The main brush of a robot vacuum needs a flexible sweeping surface on its hard core. The core is 20 mm in diameter and 162.5 mm long, with two opposite grooves, 3 mm wide and 8.7 mm from the axis at their floor, which run from 12.5 mm off the drive end to the open idle end. Pockets 13 mm long lighten the core, so the grooves have side walls only in the nine discs left between the pockets, each 2 mm thick, and in the last 3 mm at the idle end. Two bristle strips are glued on opposite each other; each forms a V that turns 50° from the middle to either end, and needs a seat of 12 mm radius. The bristles touch the floor, 20 mm below the axis; a fixed comb stands 20.2 mm from the axis. The brush turns at 1,200 rpm with up to 0.2 N m, among grit, hair and damp. Make 500,000 a year.

A sleeve with its vanes in one piece has no joints for hair to enter. I press it in EPDM round a mandrel; the twisted vanes bend as they leave the mould.

The bore is 19.5 mm, stretched 0.5 mm onto the core. Grip alone should not carry a jam, so two inner keys, 2.8 mm wide, slide into the grooves from the idle end. At 0.2 N m they share about 0.2/0.0095 = 21 N. Each key meets the grooves' walls over only 9 × 2 + 2.5 = 20.5 mm of its length and about 0.95 mm of height, so the rubber bears 21/(2 × 20.5 × 0.95) = 0.54 MPa, which EPDM stands in a jam.

The bristle strips need a seat of 12 mm radius, and between them stand two tall and two short vanes, which should reach 19.6 and 15.5 mm on the core. A sleeve moulded at 12 mm would be too large: the stretch onto the core pushes it out to √(12² + 10² − 9.75²) = 12.2 mm, and the vanes with it, so the tall ones would pass only 0.2 mm above a hard floor and 0.4 mm from the comb. I therefore mould all these radii 0.2 mm smaller, at 11.8, 19.4 and 15.3 mm. On the core the seat is then √(11.8² + 10² − 9.75²) = 12.0 mm, and the tall vanes pass 0.4 mm above the floor and 0.6 mm from the comb, so they sweep crumbs without rubbing all the time.

All vanes follow the same 50° V as the strips. Only a short length of each is at the floor at once, which keeps the torque steady. They taper from about 2 mm at the root to 1 mm at the tip, so they bend near the edge.

The part in build123d (millimetres):

```python
"""Roller vanes, as moulded. The axis is x; the core's drive end lies at x = -80.5, its idle end at x = 82."""

import math
from build123d import *

DRAFT = 0.6
ROLLER_R = 20
ROLLER_X = (-80.5, 82)
CORE_R = 10
TWIST = 50  # of each half of a V
SWELL = 0.2  # the stretch onto the core pushes the sleeve's outside and the vanes out by so much, so they are moulded smaller


def disc(radius, *places):
    with BuildSketch() as sketch:
        with Locations(*(places or [(0, 0)])):
            Circle(radius)
    return sketch.sketch


def rect(x0, x1, y0, y1, corner=0):
    with BuildSketch() as sketch:
        with Locations(((x0 + x1) / 2, (y0 + y1) / 2)):
            if corner:
                RectangleRounded(abs(x1 - x0), abs(y1 - y0), corner)
            else:
                Rectangle(abs(x1 - x0), abs(y1 - y0))
    return sketch.sketch


def poly(points, corner=0):
    area = sum(a[0] * b[1] - a[1] * b[0] for a, b in zip(points, [*points[1:], points[0]]))
    with BuildSketch() as sketch:
        Polygon(*(points if area > 0 else points[::-1]), align=None)
        if corner:
            fillet(sketch.vertices(), corner)
    return sketch.sketch


def merged(*sketches):
    return sketches[0] + [face for sketch in sketches[1:] for face in sketch.faces()] if len(sketches) > 1 else sketches[0]


def prisms(sketch, start, end, angle=None, plane=Plane.XY):
    angle = (DRAFT if abs(end - start) > 3 else 0) if angle is None else angle
    way = plane.z_dir * math.copysign(1, end - start)
    solids = []
    for face in sketch.faces():
        solid = Solid.extrude(plane.offset(start) * face, way * abs(end - start))
        if angle:
            sides = [f for f in solid.faces() if abs(f.normal_at().dot(way)) < 1e-6]
            solid = solid.draft(sides, Plane(plane.offset(start).origin, z_dir=way), angle)
        solids.append(solid)
    return solids


def pad(sketch, start, end, angle=None, plane=Plane.XY):
    add(prisms(sketch, start, end, angle, plane))


def pocket(sketch, start, end, angle=None, plane=Plane.XY):
    add(prisms(sketch, start, end, angle, plane), mode=Mode.SUBTRACT)


KEY_X, KEY_W, KEY_R = -69, 3, 8.7  # width and floor radius of the core's grooves, which start 1 mm on from KEY_X; the sleeve's keys start 2 mm on from it


def helical(section, start, end, turn):
    """A section on Plane.YZ drawn along x as it turns."""
    return Solid.extrude_linear_with_rotation((Plane.YZ.offset(start) * section).face(), (start, 0, 0), (end - start, 0, 0), turn)


def chevron(section):
    """A V: the section turns by TWIST from the roller's middle toward both ends."""
    middle = sum(ROLLER_X) / 2
    return [helical(section, middle, end, math.copysign(TWIST, end - middle)) for end in (ROLLER_X[0] + 3, ROLLER_X[1] - 3)]


with BuildPart() as vanes:
    pad(disc(CORE_R + 2 - SWELL), ROLLER_X[0] + 0.5, ROLLER_X[1] - 0.5, 0, Plane.YZ)
    for turn in (0, 180):
        for lead, height in ((-25, ROLLER_R - 0.4 - SWELL), (15, ROLLER_R - 4.5 - SWELL)):
            for half in chevron(Rot(0, 0, turn + lead) * poly([(CORE_R + 1, -1.1), (height, -0.5), (height, 0.5), (CORE_R + 1, 1.1)])):
                add(half)
    pocket(disc(CORE_R - 0.25), ROLLER_X[0], ROLLER_X[1], 0, Plane.YZ)  # stretched onto the core
    pad(merged(*(rect(0.1 - KEY_W / 2, KEY_W / 2 - 0.1, side * (KEY_R + 0.1), side * (CORE_R + 1)) for side in (1, -1))), KEY_X + 2, ROLLER_X[1] - 0.5, 0, Plane.YZ)

result = vanes.part
```
